This beam spans a waste conveyor between two posts whose facing sides are 1,380 mm apart, and carries lamps or a camera deck. Its neighbours lie flat on any of its four 40 mm wide faces and are held by M8 nuts that must slide along inside it. The nuts have a neck 7.8 mm wide and a body 13.5 mm wide, which bears 4.5 mm below the face; screw tips reach 11 mm below the face. At worst it carries 100 N of equipment plus a 150 N push at mid-span, and may sag 3 mm. It works in a damp, dusty hall. 600 are needed a year.

Sliding nuts on four faces call for a T-slot section, and stock 40 x 40 profile in 6063-T6 gives it without a die. The beam is sawn to 1,380 mm, its end edges are broken by 0.3 mm and it is anodised against the damp.

The slot opens 8.2 mm, so the nut's neck has 0.2 mm each side. It is 12.2 mm deep, so a screw tip stops 1.2 mm short of the floor. The lips are 4.5 mm thick at the opening. Because the neighbours lie flat on them, a tightened screw squeezes the lips and does not bend them.

The section's second moment is about 95,000 mm⁴. With hinged ends, 250 N at mid-span gives 250 x 1380³/(48 x 70,000 x 95,000) = 2.1 mm of sag, and about 18 MPa. The hollow core and corners keep the beam to 1.8 kg/m, or 2.5 kg.

The model, in CadQuery:

```python
"""Cross beam."""

import math
import cadquery as cq

FRAME_W = 1460
PROFILE, PROFILE_R = 40, 4
SLOT_OPEN, SLOT_WIDE, SLOT_FLOOR, SLOT_DEEP = 8.2, 20.4, 11.2, 12.2
LIP, LIP_ROOT, LIP_LAND = 4.5, 2.4, 14  # lip at the opening and at its root; width over both lands
CORE_BORE, CORNER_VOID, SKIN = 6.8, 6.2, 2
END_BREAK = 0.3  # all edges of both sawn ends are broken on a rotary brush before anodising
INNER_Y = FRAME_W / 2 - PROFILE
BEAM_L = 2 * INNER_Y


def profile_outline():
    """The section's corners as (x, y, radius), counter-clockwise."""
    face = PROFILE / 2
    half = [(SLOT_OPEN / 2, face, 0.8), (SLOT_OPEN / 2, face - LIP, 0.4), (LIP_LAND / 2, face - LIP, 0.4), (LIP_LAND / 2, face - LIP_ROOT, 0.5),
            (SLOT_WIDE / 2, face - LIP_ROOT, 0.5), (SLOT_WIDE / 2, face - SLOT_DEEP + (SLOT_WIDE - SLOT_FLOOR) / 2, 1), (SLOT_FLOOR / 2, face - SLOT_DEEP, 1)]
    side, outline = [(face, face, PROFILE_R), *half, *[(-x, y, r) for x, y, r in reversed(half)]], []
    for _ in range(4):
        outline += side
        side = [(-y, x, r) for x, y, r in side]
    return outline


def rounded(corners):
    """A sketch through (x, y, radius) corners."""
    points = [c[:2] for c in corners]
    sketch = cq.Sketch().polygon([*points, points[0]])
    for radius in sorted({c[2] for c in corners} - {0}):
        sketch = (
            sketch.reset()
            .vertices()
            .filter(lambda v: any(r == radius and math.hypot(v.X - x, v.Y - y) < 1e-4 for x, y, r in corners))
            .fillet(radius)
        )
    return sketch.reset()


length = BEAM_L
pitch = PROFILE - 2 * SKIN - CORNER_VOID

core = cq.Workplane("XY").circle(CORE_BORE / 2).extrude(length)
voids = (
    cq.Workplane("XY")
    .rarray(pitch, pitch, 2, 2)
    .rect(CORNER_VOID, CORNER_VOID)
    .extrude(length)
    .edges("|Z")
    .fillet(PROFILE_R - SKIN)
)

result = (
    cq.Workplane("XY")
    .placeSketch(rounded(profile_outline()))
    .extrude(length)
    .cut(core)
    .cut(voids)
    .faces("|Z")
    .edges()
    .chamfer(END_BREAK)
)
```
